An 800 W suction motor of 1.05 kg stands upright in a plastic can, and its lower end needs a support that holds it centred and keeps its hum out of the housing. Heights are from the can's floor. The motor ends in a round boss, 30 mm across, whose face must lie 5.8 mm up; at 16.8 mm the motor widens. On the floor a ring stands 12 mm high, with an inside diameter of 40 mm and its root rounded to 1.1 mm. A separate rubber seal steadies the motor's top. Its rim, 9 mm high, fills the 3 mm gap between the motor, there 104 mm across, and the can. Its lip, 8 mm high and about 5 mm thick on a mean diameter of 68 mm, is squeezed by 1 mm under the chamber above, and so presses the motor down. It turns at 30,000 rpm, runs for short spells, and its warm exhaust air flows past. 30,000 a year are wanted.

Thirty thousand turns a minute is 500 Hz, so the support must be soft enough for the motor to ride on it well below that. Natural rubber has the spring for this and little creep, and the short runs keep it cool enough.

It is a thick cup. Under the boss lies a ring of rubber 5.8 mm thick, from 12 to 30 mm in diameter, 594 mm². With an effective stiffness of 4 MPa it acts as 594 x 4/5.8 = 410 N/mm. The seal's lip, about 1,070 mm² at some 2 MPa, acts as 1,070 x 2/8 = 270 N/mm. In series they make 160 N/mm, so the lip's squeeze of 1 mm presses on the foot with at most 160 N. With the motor's 10 N that gives 0.29 MPa and sinks the foot by 0.4 mm, 7% of its thickness, which natural rubber bears well. The seal's rim adds some 600 N/mm in shear. On all three, 1,280 N/mm, the motor swings up and down at about 175 Hz, about a third of its running speed; on the foot alone it would be 100 Hz.

The cup's wall, over 5 mm thick, reaches 15 mm up, 1.8 mm short of where the motor widens. Its bore is 29.2 mm, so it grips the boss, and its outside is slightly larger than the can's ring, so nothing rattles. The rotor's unbalance shakes sideways, against this wall and the seal's rim. The wall is squeezed between boss and ring over 6.2 mm of height. With half its area counting, it acts as 341 x 4/5.1 = 270 N/mm, and shear in the wall and under the boss adds about 100, so the foot is no stiffer sideways than up and down. The seal's rim is far stiffer: in its narrow gap, at some 8 MPa, it acts as 1,510 x 8/3 = 4,000 N/mm. With the foot and the seal's shear that makes about 4,800 N/mm and 340 Hz, too near the running speed, so as drawn the hum reaches the can through the seal, however soft the foot. The seal must touch the can only with six pads, each 10 mm wide and 9 mm high. They act as 270 x 4/3 = 360 N/mm, which brings the whole down to some 880 N/mm and 145 Hz; the lip alone still seals the motor to the chamber. The lower edge is rounded to clear the ring's root. It presses in a simple mould parted at the rim.

CAD program (FreeCAD, mm):

```python
"""Motor foot, about the motor's axis. The can's floor lies at z = 130.2."""

import math
import FreeCAD as App
import Part
from FreeCAD import Vector

WALL = 2.2
CORNER_R = 1.1
CAN_Z = 128
CHAMBER_Z = 230

MOTOR_Z = CAN_Z + 8, 147, 188, CHAMBER_Z - 10  # bearing boss, stator, fan housing, its top

floor = CAN_Z + WALL

# The rounded corner between the floor and the leaning outer wall
radius = CORNER_R + 0.2
lean = math.atan2(20.25 - 20.1, 15)
leg = radius * math.tan((math.pi / 2 - lean) / 2)
centre = Vector(20.1 - leg, 0, floor + radius)
middle = math.pi / 4 + lean / 2
bend = [
    Vector(20.1 - leg, 0, floor),
    centre + Vector(math.cos(middle), 0, -math.sin(middle)) * radius,
    centre + Vector(math.cos(lean), 0, -math.sin(lean)) * radius,
]

# A profile of (radius, z) corners, revolved about z
sides = Part.makePolygon([
    bend[2],
    Vector(20.25, 0, floor + 15),
    Vector(14.6, 0, floor + 15),
    Vector(14.6, 0, MOTOR_Z[0]),
    Vector(6, 0, MOTOR_Z[0]),
    Vector(6, 0, floor),
    bend[0],
])
profile = Part.Wire(sides.Edges + [Part.Arc(*bend).toShape()])
foot = Part.Face(profile).revolve(Vector(0, 0, 0), Vector(0, 0, 1), 360)

result = foot
Part.show(result)
```
